A small pawl locks the hinge of a prosthetic finger; that is the piece wanted here. Origin at the hinge axis, x along the finger, y toward the palm.

It slides in a reamed 5.5 mm bore along x, centred at y = 1, open from x = 6 to 16.2. A 5 mm spring pushes it toward the hinge; the spring is 8 mm long when fitted and seats at x = 22.2.

It drops into notches in a rim of 5.9 mm radius. Engaged, the notch has a flank at y = 2.0, rising 5° toward the palm along x. A ramp opens 55° from the flank, and a 0.7 mm round root is centred at (4.92, 2.28). The flank pushes toward the palm with 1.1 kN.

A 2 mm cross pin at (11.8, 0.5) moves 1.6 mm outward to withdraw the pawl. When the pawl clicks over a tooth, a lift of 0.76 mm, the cross pin must stay still. It runs dry and gets wet. 300 a year.

The nose takes 1.1 kN on a section of about 6.2 mm², so shear alone is 1100 / 6.2 = 180 MPa, and bending at its root adds much more. I use stainless 420, turned and milled soft, then hardened and ground to 5.47 mm for 0.03 mm of play in the bore.

The nose copies the notch: one face hooked by 5°, the other on the ramp. Its tip stops at x = 4.7, short of the notch's root, so the spring wedges it between both faces and takes up the backlash. A small lead-in helps it drop in. Where the nose meets the body the corner has a 0.8 mm radius.

The cross pin passes through a slot 2.3 mm wide. The slot leaves 0.9 mm for the pawl to lift alone, and 0.1 mm the other way, so the notch and not the cross pin sets the depth. The slot lies 0.5 mm off the pawl's axis, so the pawl fits one way round only.

CAD program (CadQuery, mm):

```python
"""Locking pin."""

import math
import cadquery as cq

LEAD_IN = 0.3
FLOOR_X = 6  # mouth of the bore; the nose's ramp is drawn out to here
TOOTH_R, FLANK_AT, HOOK = 5.9, 20, 5
FLANK, NOTCH_ANGLE = 0.6, 55  # from the tooth's tip to the middle of the root; between flank and ramp
ROOT_D, ROOT_RELIEF = 0.7, 0.03
PIN_Y = 1
PIN_BORE_D = 5.5
PIN_PLAY = 0.03
PIN_D = PIN_BORE_D - PIN_PLAY
NOSE_X, BACKLASH = 4.7, 0.02  # the spring wedges the nose between ramp and flank, which takes the backlash up
NOSE_LEAD = (0.35, 0.25)  # along and across; it leads the nose in when the finger stands a little past straight
PIN_STEP_X, NOSE_ROOT_R, PIN_END_X = 6.5, 0.8, 14.2
CROSS_D = 2  # solid cross pin, ISO 2338 2 m6 x 12, driven into a reamed hole
CROSS_X, CROSS_Y = 11.8, 0.5  # off the locking pin's axis, so that this goes in one way round only
CROSS_PLAY = 0.3  # across, in the locking pin's slot; the nose squares itself in its notch
CROSS_GAP, LOST_MOTION = 0.1, 0.9  # behind and before the cross pin: the notch sets the depth of the nose, also as it wears
PIN_SLOT = (CROSS_X - LOST_MOTION + CROSS_PLAY / 2, CROSS_X + CROSS_GAP - CROSS_PLAY / 2)  # centres of its two ends


def polar(radius, angle, aside=0.0):
    """The point at that radius and angle, moved aside at right angles toward greater angles."""
    c, s = math.cos(math.radians(angle)), math.sin(math.radians(angle))
    return cq.Vector(radius * c - aside * s, radius * s + aside * c)


def first_notch():
    """The middle of the first notch's root, and the points inside it where flank and ramp end."""
    radius = ROOT_D / 2 - ROOT_RELIEF
    root = polar(TOOTH_R, FLANK_AT) + polar(-FLANK, HOOK, radius)
    return root, root + polar(0, HOOK, -radius), root + polar(0, HOOK + NOTCH_ANGLE, radius)


def along_x(profile, y=0.0):
    """A round body about an axis parallel to x, from its (x, radius) corners."""
    return (
        cq.Workplane("XY", origin=(0, y, 0))
        .polyline([(profile[0][0], 0), *profile, (profile[-1][0], 0)])
        .close()
        .revolve(360, (0, 0, 0), (1, 0, 0))
    )


def slot_along_x(ends, y, width):
    """An oblong hole seen along z, from the centres of its two ends."""
    return cq.Sketch().push([(sum(ends) / 2, y)]).slot(ends[1] - ends[0], width)


def nose_outline():
    """The locking pin seen along z, with room to spare beside it: ramp, land, lead-in, hooked flank and shoulder."""
    _, flank_end, ramp_end = first_notch()
    flank = lambda x: (x, flank_end.y + BACKLASH + (x - flank_end.x) * math.tan(math.radians(HOOK)))
    ramp = lambda x: (x, ramp_end.y + (x - ramp_end.x) * math.tan(math.radians(HOOK + NOTCH_ANGLE)))
    lead, palm, back_y = flank(NOSE_X + NOSE_LEAD[0]), ramp(FLOOR_X), PIN_Y - PIN_BORE_D * 0.7
    return (
        cq.Sketch()
        .polygon([
            palm,
            ramp(NOSE_X),
            (NOSE_X, lead[1] + NOSE_LEAD[1]),
            lead,
            flank(PIN_STEP_X),
            (PIN_STEP_X, back_y),
            (PIN_END_X, back_y),
            (PIN_END_X, palm[1]),
            palm,
        ])
        .vertices(cq.selectors.NearestToPointSelector((*flank(PIN_STEP_X), 0)))
        .fillet(NOSE_ROOT_R)
        .reset()
    )


# It takes the tooth's load straight into the wall of the bore
nose = cq.Workplane("XY").placeSketch(nose_outline()).extrude(PIN_D, both=True)
slot = (
    cq.Workplane("XY")
    .placeSketch(slot_along_x(PIN_SLOT, CROSS_Y, CROSS_D + CROSS_PLAY))
    .extrude(PIN_D, both=True)
)
result = (
    along_x([(NOSE_X, PIN_D / 2), (PIN_END_X - LEAD_IN, PIN_D / 2), (PIN_END_X, PIN_D / 2 - LEAD_IN)], PIN_Y)
    .intersect(nose)
    .cut(slot)
)
```
